A delivery robot's drive wheel hangs on a rocker, and this piece ends the rocker's downward swing quietly.

Take the rocker's pivot as datum. A vertical steel post, 12 mm in diameter, stands 110 mm behind it on a plate whose top is 96 mm below it. The rocker's tail is 14 mm thick and 30.5 mm wide, with its top level with the pivot. It runs round the post in a slot 20 mm long and 14 mm wide. The tail must be stopped when it has swung 8 degrees down.

The steady load is about 30 N, when the robot is lifted and the wheel hangs, with knocks at sills. It has to stay in place on the post by itself. Indoor use; 1,600 a year.

A sleeve on the post, standing on the plate, needs no fastening and no tool. I saw it from EPDM tube, which deadens the knock. The 11 mm bore is 1 mm under the post's diameter, so the sleeve grips.

The tail's slot is 14 mm wide, so with an outside of 24 mm the rubber bears on 5 mm at each side of it.

The length follows from first contact, at the sleeve's far edge, 122 mm from the pivot. At 8 degrees the tail's underside there is 122 x tan 8° + 14/cos 8° = 31.3 mm below the pivot. That leaves 96 - 31.3 = 64.7 mm. Over the section of about 357 mm², 30 N is only 0.08 MPa, so the sleeve hardly shortens.

The part in CadQuery (millimetres):

```python
"""Low stop. It stands on z = 0, the plate's top, with the post's axis as its z axis.

The constants give heights from the floor, and x from the drive axle, positive to the rear.
"""

import math
import cadquery as cq

BOTTOM_TOP = 44
ROCKER_X, ROCKER_Z, ROCKER_RANGE = -65, 140, (-6, 8)  # the rocker's pivot, and its swing in degrees: positive lowers the tail
GUIDE_X = 45
GUIDE_D = 12
TAIL_T = 14
STOP_D, STOP_BORE = 24, GUIDE_D - 1
STOP_REACH = GUIDE_X + STOP_D / 2 - ROCKER_X
LOW_STOP_L = round(ROCKER_Z - TAIL_T / math.cos(math.radians(ROCKER_RANGE[1])) - STOP_REACH * math.tan(math.radians(ROCKER_RANGE[1])) - BOTTOM_TOP, 1)
outer = STOP_D
bore = STOP_BORE
length = LOW_STOP_L

result = cq.Workplane("XY").circle(outer / 2).circle(bore / 2).extrude(length)
```
